Head and tail of a walking toy each turn on an upright carrier, and this arm turns the carrier from a sliding yoke. It must let go when a child twists the head or tail, at 0.05 to 0.07 N m, and find its place again.

Heights run down from the carrier's lower collar, 9.6 mm across. Under the collar is a ridge that runs left and right. Its crest is 1.55 mm down and 0.6 mm wide, and its flanks slope 35 degrees from level. A 5.4 mm stub continues to 9.65 mm, where a washer holds a spring of 7.4 mm outside diameter, 10 mm free length and 2.6 N/mm. The yoke's upright 4 mm peg stands 15.65 mm to the left of the axis, reaches 4.65 mm down, and moves 3.3 mm forwards and back. Two go in every toy: 400,000 a year.

The ridge can serve as the clutch, so the fork needs only a matching groove, 1.4 mm deep, across its hub. The hub is 3.5 mm thick. That leaves the spring 6 mm, so it presses with 4 x 2.6 = 10.4 N, and with about 14 N as the fork rides down off the ridge. With friction I expect 0.05 to 0.07 N m; it should be measured. The peg then sees at most 70/15.65 = 4.5 N.

Acetal moulds in two plates with the groove in the core. Ridge and peg are acetal too, and acetal on itself wears and squeaks more than on another plastic. The loads are small, but the torque should be measured on worn parts as well. The hub is 9.6 mm across, like the collar, with a 5.6 mm bore on the stub.

The slot for the peg is 4.2 mm wide and open at its end, with a flared mouth so that the yoke finds it in assembly. The peg's distance from the axis grows only from 15.65 to 16.0 mm over the 12 degree swing, so a short slot is enough. Each prong is 2.4 mm wide.

CAD program (CadQuery, mm):

```python
"""Fork. A spring holds its groove on the carrier's ridge. At 0.05 to 0.07 N m it rides off the ridge, so a forced head or tail puts under 5 N on the yoke.

Z = 0 is the fork's top face, 0.15 mm below the carrier's collar, and Z points up. X points left, from the carrier's axis to the peg.
"""

import math
import cadquery as cq

PLAY = 0.2
BARREL_D = 9.6
YOKE_X = 14.3
LINK_WIDE = 2.7
FORK_THICK, FORK_WIDE, FORK_PEG_D, FORK_STUB_D = 3.5, 9, 4, 5.4
RIDGE_HIGH = 1.4
RIDGE_SLOPE = 35

FORK_X = YOKE_X + LINK_WIDE / 2


def ridge(y, top):
    """The section of the ridge that a fork turns; the fork's top face is at that height."""
    half = lambda deep: 0.3 + deep / math.tan(math.radians(RIDGE_SLOPE))
    return [(y - half(RIDGE_HIGH + 0.4), top + 0.4), (y - half(0), top - RIDGE_HIGH), (y + half(0), top - RIDGE_HIGH), (y + half(RIDGE_HIGH + 0.4), top + 0.4)]


reach = FORK_X + 2.6
groove = (
    cq.Workplane("YZ").workplane(offset=-BARREL_D)
    .polyline(ridge(0, 0)).close()
    .offset2D(0.01, "intersection")
    .extrude(BARREL_D + BARREL_D / 2 + 0.6)
)
fork = (
    cq.Workplane("XY")
    .circle(BARREL_D / 2).extrude(-FORK_THICK)
    .moveTo(reach / 2, 0).rect(reach, FORK_WIDE).extrude(-FORK_THICK)
    .moveTo(reach, 0)
    .slot2D(2 * (reach - FORK_X + 0.3) + FORK_PEG_D + PLAY, FORK_PEG_D + PLAY)
    .cutBlind(-FORK_THICK)
    .polyline([
        (reach - 0.7, FORK_PEG_D / 2),
        (reach + 0.1, FORK_PEG_D / 2 + 0.8),
        (reach + 0.1, -FORK_PEG_D / 2 - 0.8),
        (reach - 0.7, -FORK_PEG_D / 2),
    ]).close()
    .cutBlind(-FORK_THICK)
    .moveTo(0, 0).circle((FORK_STUB_D + PLAY) / 2).cutBlind(-FORK_THICK)
    .cut(groove)
)

result = fork
```
